This piece stands on the table and carries a pepper mill. Heights are from the table.

- Cover outside it: 0.5 mm metal, 65 mm across at 1.2 mm, 48.6 mm at 50 mm, with an inturned lip.
- Clear chamber, foot at 50 mm: a 37.4 mm spigot reaches 8 mm down. Six keys, 2 mm wide and high, reach radius 22.3 mm.
- Fixed burr, 15 to 26 mm: 26.9 mm across below, 26.7 mm above. It has two opposite grooves, 3 mm wide, with floors at radius 12.4 mm, and must sit without play.
- Turning journal, from 36 mm up: 9.3 mm across, 6.8 mm long, tapering 0.6° a side. A 15 N spring pushes its 12 mm collar up. A 5 mm square shaft continues above.
- Two 2.5 mm tapping screws enter upwards at 15 mm, radius 17.5 mm, in line with the grooves.

Peppercorns up to 5 mm fall through to the burr, which takes 2 N m. Food contact, dry. 20,000 a year.

The burr and the journal must share an axis, so I put both seats in one ABS injection moulding with 1.8 mm walls.

The journal's hub stands on three spokes, 1.6 mm wide. That leaves windows about 12 mm wide for 5 mm corns, and a funnel leads them to the burr. The hub's bore is 9.5 mm at its foot and tapers like the journal, so the gap stays 0.1 mm a side.

The burr pocket is 27 mm at its ceiling. Six small ribs bite 0.05 mm into the fit and centre the burr without play. Two keys, 2.7 mm wide at the mouth, take the torque: 2000 / 13 / 2 = 77 N each. They run into the screw bosses behind them, which have 2 mm pilots.

The top ring is 3.3 mm thick, to hold slots for the chamber's keys. The foot rim stops at 0.9 mm, so the cover bears on the liner's top and not on its own lower edge.

CAD program (CadQuery, mm):

```python
"""Base liner."""

from math import radians, tan
import cadquery as cq

SHELL = 0.5
WALL = 1.8
GLUE, PLAY = 0.2, 0.15  # gap on each side under a shell, and in a moulded seat
DRAFT, BLEND = 0.6, 0.5  # of the mouldings
RIM = 1.2  # black edge under each shell
FLANGE = 0.9  # stops short of the shell's trimmed edge, so that the shell seats on its top
FOOT_R, BASE_TOP_R, BASE_H = 32.5, 24.3, 50
LIP_BEND = 1.5
HUB_R, HUB_BORE, HUB_TOP = 5.5, 7.6, 44.5
SPOKES, SPOKE_W, SPOKE_TOP = 3, 1.6, 41.5
HUB_FOOT_R, HUB_FOOT, ARCH_R, FUNNEL_TOP = 6.5, 36, 11, 33
BEARING_R, BEARING_TOP = 4.75, 43
CRUSH_RIBS, CRUSH_RIB_R, CRUSH = 6, 0.6, 0.05  # they centre the outer burr without play
BORE_FOOT_R = 17
KEYS, KEY_W, KEY_R, FRONT = 6, 2, 22.3, -90  # one key faces the front
KEY_H, NOTCH_CORNER = 2, 0.3
SPIGOT_R = 18.7
SEAT_R, FEED_R, BURR_Z, BURR_H = 13.5, 11.5, 15, 11
GROOVE_W, GROOVE_R = 3, 12.4
RING_SCREW_R = 17.5
PILOT = 2
PILOT_L = 11
BOSS_R = 2.6
LEDGE = BURR_Z + BURR_H
SOCKET_R = SPIGOT_R + PLAY
SLOPE = tan(radians(DRAFT))


def base_r(z, inset):
    """Radius of the base cone at height z, less an inset."""
    return FOOT_R + (BASE_TOP_R - FOOT_R) * (z - RIM) / (BASE_H - RIM) - inset


def key_notches(z):
    """Slots in the liner for the chamber's keys, which first pass through notches in the cover's lip."""
    length = KEY_R + GLUE - BORE_FOOT_R
    return (
        cq.Workplane("XY", origin=(0, 0, z))
        .polarArray(BORE_FOOT_R + length / 2, FRONT, 360, KEYS)
        .rect(length, KEY_W + 2 * GLUE)
        .extrude(-KEY_H - PLAY)
        .edges("|Z")
        .fillet(NOTCH_CORNER)
    )


def pilots(z, radius):  # two cored holes for tapping screws
    hole = cq.Solid.makeCone(PILOT / 2, PILOT / 2 - PILOT_L * SLOPE, PILOT_L)
    return (
        cq.Workplane("XY", origin=(0, 0, z))
        .polarArray(radius, 0, 360, 2)
        .eachpoint(lambda loc: hole.moved(loc), True)
    )


def base_hollow():  # the base liner's open underside
    skin, roof, tube, pocket = SHELL + GLUE + WALL, BASE_H - KEY_H - WALL, SOCKET_R + WALL, SEAT_R + WALL
    profile = (
        cq.Sketch()
        .polygon([
            (0, 0), (base_r(0, skin), 0), (base_r(roof, skin), roof), (tube, roof),  # outlet recess
            (tube - 0.2, FUNNEL_TOP - 1), (pocket + 0.2, LEDGE + 1.5), (pocket, BURR_Z),  # back of the funnel
            (SEAT_R + BURR_H * SLOPE, BURR_Z), (SEAT_R, LEDGE), (FEED_R, LEDGE), (FEED_R, LEDGE + 1),  # burr pocket
            (ARCH_R, FUNNEL_TOP), (HUB_FOOT_R, HUB_FOOT),  # the spokes arch over the corns that are carried round above the burr
            (BEARING_R, HUB_FOOT), (BEARING_R - (BEARING_TOP - HUB_FOOT) * SLOPE, BEARING_TOP),  # bearing for the bush
            (0, BEARING_TOP), (0, 0),
        ])
        .vertices(cq.selectors.BoxSelector((pocket, LEDGE, -1), (FOOT_R, BASE_H, 1)))
        .fillet(BLEND)
        .reset()
    )
    return cq.Workplane("XZ").placeSketch(profile).revolve()


skin, top, hollow = SHELL + GLUE, BASE_H - SHELL, base_hollow()

# screw bosses and the outer burr's keys
post_h = FUNNEL_TOP - BURR_Z
flare = post_h * SLOPE
key_l, key_w = RING_SCREW_R - GROOVE_R, GROOVE_W - 2 * PLAY
boss = cq.Solid.makeCone(BOSS_R, BOSS_R + flare, post_h, cq.Vector(RING_SCREW_R, 0, BURR_Z))
posts = (
    cq.Workplane("XY", origin=(GROOVE_R + PLAY + key_l / 2, 0, BURR_Z))
    .rect(key_l, key_w)
    .workplane(offset=post_h)
    .rect(key_l + 2 * flare, key_w + 2 * flare)
    .loft(ruled=True)
    .union(cq.Workplane(obj=boss))
)
posts = posts.union(posts.rotate((0, 0, 0), (0, 0, 1), 180)).intersect(hollow)

# foot rim, cone, socket and funnel, then the hub
profile = (
    cq.Sketch()
    .polygon([
        (FEED_R, 0), (FOOT_R - FLANGE * SLOPE, 0), (FOOT_R, FLANGE), (base_r(FLANGE, skin), FLANGE),
        (base_r(top, skin), top), (SOCKET_R, top), (SOCKET_R - (top - FUNNEL_TOP) * SLOPE, FUNNEL_TOP),
        (FEED_R, LEDGE + 1), (FEED_R, 0),
    ])
    .vertices(cq.selectors.NearestToPointSelector((base_r(top, skin), top, 0)))
    .fillet(LIP_BEND - SHELL)
    .reset()
    .vertices(cq.selectors.NearestToPointSelector((SOCKET_R, FUNNEL_TOP, 0)))
    .fillet(WALL)
    .reset()
    .vertices(cq.selectors.NearestToPointSelector((FOOT_R, 0, 0)))
    .fillet(BLEND)
    .reset()
)
hub = (
    cq.Workplane("XZ")
    .polyline([(HUB_BORE / 2, HUB_FOOT), (HUB_FOOT_R, HUB_FOOT), (HUB_R, HUB_TOP), (HUB_BORE / 2, HUB_TOP)])
    .close()
    .revolve()
)

# spokes of the spring bridge
spoke_h = SPOKE_TOP - LEDGE
spokes = (
    cq.Workplane("XY", origin=(0, 0, LEDGE))
    .polarArray((BEARING_R + SOCKET_R) / 2, FRONT + 180, 360, SPOKES)
    .rect(SOCKET_R - BEARING_R + 2 * spoke_h * SLOPE, SPOKE_W + 2 * spoke_h * SLOPE)
    .extrude(spoke_h, taper=DRAFT)
)

# crush ribs
rib = cq.Solid.makeCone(CRUSH_RIB_R - BURR_H * SLOPE, CRUSH_RIB_R, BURR_H)
ribs = (
    cq.Workplane("XY", origin=(0, 0, BURR_Z))
    .polarArray(SEAT_R - PLAY - CRUSH + CRUSH_RIB_R, FRONT, 360, CRUSH_RIBS)
    .eachpoint(lambda loc: rib.moved(loc), True)
)

liner = (
    cq.Workplane("XZ")
    .placeSketch(profile)
    .revolve()
    .union(hub)
    .union(spokes)
    .cut(hollow)
    .union(posts)
    .union(ribs)
    .cut(pilots(BURR_Z, RING_SCREW_R))
    .cut(key_notches(BASE_H))
)

result = liner
```
